The shaft of a 200 W servo motor carries the rotor and the encoder and drives the machine with up to 2.2 N m, at up to 6000 rpm, under 245 N across at 15 mm in front of the mounting face and 88 N along. Rearward from that face it has: an output end of 11 h6 from −30 mm, for a 4 × 4 × 20 key and an M4 end screw; a 17 mm bearing at 0 to 10 (inner ring 22.8 outside); a laminated core with end rings, bore 18.05, at 11.5 to 43.5, with a tab 2.9 wide and 1.3 high; a 10 mm bearing at 46.5 to 54.5 (inner ring 15.1 outside); and an encoder hub on a 1:10 taper, 9.5 mm at 54.5 and 5 mm long, drawn on by an M3 screw. The yearly need is 60,000.

I turn it from C45 bar and grind the seats. The weakest loaded section is the 10.6 mm relief behind the output end, where 245 N × 12 mm makes 25 MPa in bending and 2.2 N m adds 9 MPa in shear, so plain C45 is enough.

The steps fall away on both sides of a 21 mm collar. The front bearing comes from the front and stops against it; the core comes from the rear and stops on its other side. The collar and the 13.5 mm neck before the rear bearing both stay below their inner rings' outsides.

The journals are 1 to 9 µm over the front bearing's bore and 1 to 7 µm over the rear one's. The encoder's taper is ground between the same centres, so it runs true with them. Reliefs 1.5 mm wide let the wheel reach each shoulder. The core's keyway, 3 mm wide, opens at the neck so that the tabs slide in from behind.

The part in build123d (millimetres):

```python
"""Shaft."""

import functools
import math
from build123d import *

LEAD_IN = 0.3
PILOT_H = 3
FRONT_BEARING, REAR_BEARING = (17, 35, 10, 22.8), (10, 26, 8, 15.1)
Z_FRONT_BEARING, Z_REAR_BEARING = 0, 46.5
SEAT_GRIP = 0.005
Z_STACK = 14
ROW_SHEETS = 27
ROTOR_T = 0.5
CORE_BORE = 18.05
RING_T = 2.5
CORE_SEAT, SHOULDER_D, NECK_D, Z_TAIL = 18.02, 21, 13.5, 59.5
TAPER_D, TAPER = 9.5, 1 / 10  # the encoder's seat, ground between the same centres as the journals
CORE_KEYWAY = (3, 1.6)
RELIEF = (1.5, 0.2)
SHAFT_D, SHAFT_OUT, TIP_CHAMFER = 11, 30, 0.5
KEY_W, KEY_LENGTH, KEY_DEPTH, KEY_FROM_TIP = 4, 20, 2.5, 2
CENTRE_D, END_THREAD, END_DRILLED = 7.2, 10, 13
TAIL_CENTRE_D, TAIL_THREAD, TAIL_DRILLED = 4, 7.2, 9
TAP_DRILL = {2: 1.6, 2.5: 2.05, 3: 2.5, 4: 3.3}
DRILL_POINT = 140
ROW = ROW_SHEETS * ROTOR_T
Z_CORE_END = Z_STACK + 2 * ROW
Z_SEAT_END = Z_REAR_BEARING + REAR_BEARING[2]
Z_SHOULDER = Z_FRONT_BEARING + FRONT_BEARING[2]
SHAFT_STEPS = [  # diameter, from, to
    (SHAFT_D, -SHAFT_OUT, -PILOT_H),
    (FRONT_BEARING[0] + SEAT_GRIP, -PILOT_H, Z_SHOULDER),
    (SHOULDER_D, Z_SHOULDER, Z_STACK - RING_T),
    (CORE_SEAT, Z_STACK - RING_T, Z_CORE_END + RING_T),
    (NECK_D, Z_CORE_END + RING_T, Z_REAR_BEARING),
    (REAR_BEARING[0] + SEAT_GRIP, Z_REAR_BEARING, Z_SEAT_END),
]
SHAFT_RELIEFS = [  # diameter of the seat, where its grinding relief begins
    (SHAFT_D, -PILOT_H - RELIEF[0]),
    (FRONT_BEARING[0], Z_SHOULDER - RELIEF[0]),
    (CORE_SEAT, Z_STACK - RING_T),
    (REAR_BEARING[0], Z_REAR_BEARING),
]
DOWN = (Align.CENTER, Align.CENTER, Align.MAX)


def tan(degrees):
    return math.tan(math.radians(degrees))


def taper_radius(z):
    return (TAPER_D - (z - Z_SEAT_END) * TAPER) / 2


def level(y, x=0, z=0):
    """A plane square to Y at the height y, looking toward +Y; its own y runs toward the output end (-Z)."""
    return Plane((x, y, z), x_dir=(1, 0, 0), z_dir=(0, 1, 0))


def polygon(corners, plane=Plane.XY):
    """A closed outline; a third number at a corner is its radius."""
    with BuildSketch(plane) as sketch:
        Polygon(*[c[:2] for c in corners], align=None)
        for radius in sorted({c[2] for c in corners if len(c) > 2}):
            fillet([v for v in sketch.vertices() if any(c[2:] == (radius,) and math.dist(c[:2], (v.X, v.Y)) < 1e-4 for c in corners)], radius)
    return sketch.sketch


def half_section(corners):
    """An outline of (radius, z) to be revolved about the axis."""
    return polygon(corners, Plane.XZ)


@functools.cache
def blind_hole(d, depth, thread=None, thread_depth=0):
    """The room of a drilled hole from z = 0 down, with the drill's point and its thread."""
    with BuildPart() as hole:
        revolve(half_section([(0, 0), (d / 2, 0), (d / 2, -depth), (0, -depth - d / 2 / tan(DRILL_POINT / 2))]), Axis.Z)
        if thread:
            Cylinder(thread / 2, thread_depth, align=DOWN)
    return hole.part


def tapped_hole(thread, thread_depth, depth):
    return blind_hole(TAP_DRILL[thread], depth, thread, thread_depth)


def ring(bore, outside, thickness):
    with BuildPart() as part:
        with BuildSketch():
            Circle(outside / 2)
            Circle(bore / 2, mode=Mode.SUBTRACT)
        extrude(amount=thickness)
    return part.part


thickest = max(SHAFT_STEPS)
corners = [(0, -SHAFT_OUT)]
for d, start, end in SHAFT_STEPS:
    edge = TIP_CHAMFER if d == SHAFT_D else LEAD_IN
    corners += [(d / 2 - edge, start), (d / 2, start + edge)] if start <= thickest[1] else [(d / 2, start)]
    corners += [(d / 2, end - edge), (max(d / 2 - edge, TAPER_D / 2), end)] if end >= thickest[2] else [(d / 2, end)]
corners += [(taper_radius(Z_TAIL - LEAD_IN), Z_TAIL - LEAD_IN), (taper_radius(Z_TAIL) - LEAD_IN, Z_TAIL)]
with BuildPart() as part:
    revolve(half_section(corners + [(0, Z_TAIL)]), Axis.Z)
    for d, z in SHAFT_RELIEFS:
        with Locations((0, 0, z)):
            add(ring(d - 2 * RELIEF[1], d + 1, RELIEF[0]), mode=Mode.SUBTRACT)
    with BuildSketch(level(SHAFT_D / 2 - KEY_DEPTH, 0, KEY_FROM_TIP + KEY_LENGTH / 2 - SHAFT_OUT)):
        SlotOverall(KEY_LENGTH, KEY_W, rotation=90)
    extrude(amount=KEY_DEPTH, mode=Mode.SUBTRACT)
    with BuildSketch(level(CORE_BORE / 2 - CORE_KEYWAY[1], 0, Z_STACK + ROW + RING_T / 2)):  # for the laminations' tab
        SlotCenterToCenter(2 * ROW + RING_T, CORE_KEYWAY[0], rotation=90)
    extrude(amount=CORE_KEYWAY[0], mode=Mode.SUBTRACT)
    for end, centre, hole in ((Plane.YX.offset(SHAFT_OUT), CENTRE_D, tapped_hole(4, END_THREAD, END_DRILLED)), (Plane.XY.offset(Z_TAIL), TAIL_CENTRE_D, tapped_hole(3, TAIL_THREAD, TAIL_DRILLED))):
        with Locations(end):
            add(hole, mode=Mode.SUBTRACT)
            Cone(0, centre / 2, centre / 2 / tan(30), align=DOWN, mode=Mode.SUBTRACT)

result = part.part
```
